The left flank of a pool robot's shell has a shallow pocket that needs a finished face. The pocket runs on into the handle, a separate part: forward of y −84 its floor is the handle's. The trim goes in from outside, after the handle is screwed to the shell.

Datum: x outward from the centre plane, y rearward, z above the floor.
- Pocket floor: a plane at x 147.5 where z is 180, leaning inward by 25° as it rises.
- Pocket outline (y, z, corner radius): (−112, 160, 9), (118, 165, 9), (116, 230, 5), (−108, 184, 10).
- Three niches at (y, z) −58, 175; 88, 178; 88, 204. Each is 7 deep along x and ends in a wall 2.4 thick. Through that wall goes a window 5.6 high. Along y it reaches 1.8 toward the trim's middle and 0.85 toward its nearer end.

It bears no load except knocks. It will see full sun and chlorine, and must not rattle or fall off. 60,000 a year.

Sun decides the material: ASA keeps its colour outdoors. Injection moulding gives the face and its fastening in one shot.

The plate follows the pocket with 0.3 mm of gap all round and is 2.2 mm thick along x. Its edges and hooks all run along x, so it goes straight in although the face leans by 25°.

Three hooks, 1.6 mm thick and 5 wide, pass through the niches' windows and catch behind the wall. Their barbs point toward the nearer end of the trim, so front and rear hooks stop the plate in opposite directions and it can hardly shift lengthwise. Each catches by about 0.55 mm. The hooks are thicker at the root, where they bend most: 1.96 mm. Over the 9.5 mm from plate to barb, the strain while snapping in is at most 1.5 × 1.96 × 0.55 / 9.5² = 1.8 %, acceptable for a single fitting.

Upright catching faces would let the trim rattle: set 9.5 mm behind the plate to clear the wall's back, which lies at 7 + 2.4 = 9.4 mm, they would leave 0.1 mm of play. The barbs' catching faces therefore slope at 45°, from 9.2 mm behind the plate at the hook to 9.8 mm at the barb's tip. The hooks stay sprung by about 0.15 mm, which leaves 0.4 mm of their catch, and draw the plate onto the pocket's floor. Unlike upright faces, sloping ones let go under a hard pull, but only once each hook is bent by the full 0.55 mm. Taken as 1.6 mm thick throughout, with ASA at 2300 MPa and no friction, that needs 3 × 2300 × 1.7 × 0.55 / 9.5³ = 7.5 N a hook. All three hold over 20 N, more than 80 times the weight of the 24 g trim, so knocks will not shake it off.

CAD program (CadQuery, mm):

```python
"""Left trim."""

import math
import cadquery as cq

DRAFT = 0.6  # degrees, on the hooks' upper and lower sides; the plate's edges are straight
LEAN = math.tan(math.radians(DRAFT))
SKIN_WALL = 3  # measured level, across the leaning walls
TRIM_X, TRIM_Z, TRIM_LEAN, TRIM_THICK = 147.5, 180, 25, 2.2  # the pocket's floor
TRIM_CORNERS = [(-112, 160, 9), (118, 165, 9), (116, 230, 5), (-108, 184, 10)]
TRIM_HOOKS, TRIM_HOOK, TRIM_BARB, TRIM_NICHE = [(-58, 175), (88, 178), (88, 204)], (1.6, 5), 0.6, 7
TRIM_CATCH = -TRIM_NICHE - 0.8 * SKIN_WALL - 0.1  # the middle of the barbs' sloping faces


def outline(plane, corners):
    """A closed wire on the plane through corners (u, v, radius), each of them rounded."""
    marks = []
    for before, corner, after in zip(corners[-1:] + corners[:-1], corners, corners[1:] + corners[:1]):
        at = cq.Vector(*corner[:2])
        a = (cq.Vector(*before[:2]) - at).normalized()
        b = (cq.Vector(*after[:2]) - at).normalized()
        half = a.getAngle(b) / 2
        leg, bulge = corner[2] / math.tan(half), corner[2] / math.sin(half) - corner[2]
        points = (at + a * leg, at + (a + b).normalized() * bulge, at + b * leg)
        marks.append([(p.x, p.y) for p in points])
    path = cq.Workplane(plane).moveTo(*marks[-1][2])
    for start, middle, end in marks:
        path = path.lineTo(*start).threePointArc(middle, end)
    return path.close().val()


def trim_x(z, out=0):
    """Where the floor of a trim's pocket lies at that height."""
    return TRIM_X + out - (z - TRIM_Z) * math.tan(math.radians(TRIM_LEAN))


def trim_plate(depth, out=0, grow=0):
    """The trim's outline, out from the pocket's floor and grown all round, extruded along x."""
    slant = math.cos(math.radians(TRIM_LEAN))
    plane = cq.Plane((trim_x(0, out), 0, 0), (0, 1, 0), (1, 0, math.tan(math.radians(TRIM_LEAN))))
    ways = [(-grow, -grow), (grow, -grow), (grow, grow), (-grow, grow)]
    corners = [
        (y + dy, (z + dz) / slant, max(r + grow, 1))
        for (y, z, r), (dy, dz) in zip(TRIM_CORNERS, ways)
    ]
    return cq.Workplane(obj=cq.Solid.extrudeLinear(outline(plane, corners), [], cq.Vector(depth, 0, 0)))


(thick, width), catch = TRIM_HOOK, TRIM_CATCH
face = thick / 2

# the catching face slopes at 45 degrees: the hook stays sprung against the wall's edge, without play
barb = [
    (-face, catch - 3),
    (0, catch - 3),
    (face + TRIM_BARB, catch - 0.8),
    (face + TRIM_BARB, catch - TRIM_BARB / 2),
    (face, catch + TRIM_BARB / 2),
]
root = 3
low, high = catch - 4, root + 1
narrow, wide = (width / 2 - abs(z - root) * LEAN for z in (low, high))
wedge = (
    cq.Workplane("YZ")
    .polyline([(narrow, low), (wide, high), (-wide, high), (-narrow, low)])
    .close()
    .extrude(10, both=True)
)
hook = (
    cq.Workplane("XZ")
    .polyline([(-face - 0.3, root), *barb, (face + 0.15, root)])
    .close()
    .extrude(width, both=True)
    .intersect(wedge)
)

trim = trim_plate(TRIM_THICK, grow=-0.3)
inside = trim_plate(-20, out=TRIM_THICK / 2)
for y, z in TRIM_HOOKS:
    # on the pocket's floor, with z outward and x toward the trim's nearer end
    place = cq.Plane((trim_x(z), y, z), (0, -1 if y < 0 else 1, 0), (1, 0, 0))
    trim = trim.union(cq.Workplane(obj=hook.val().moved(cq.Location(place))).intersect(inside))

result = trim
```
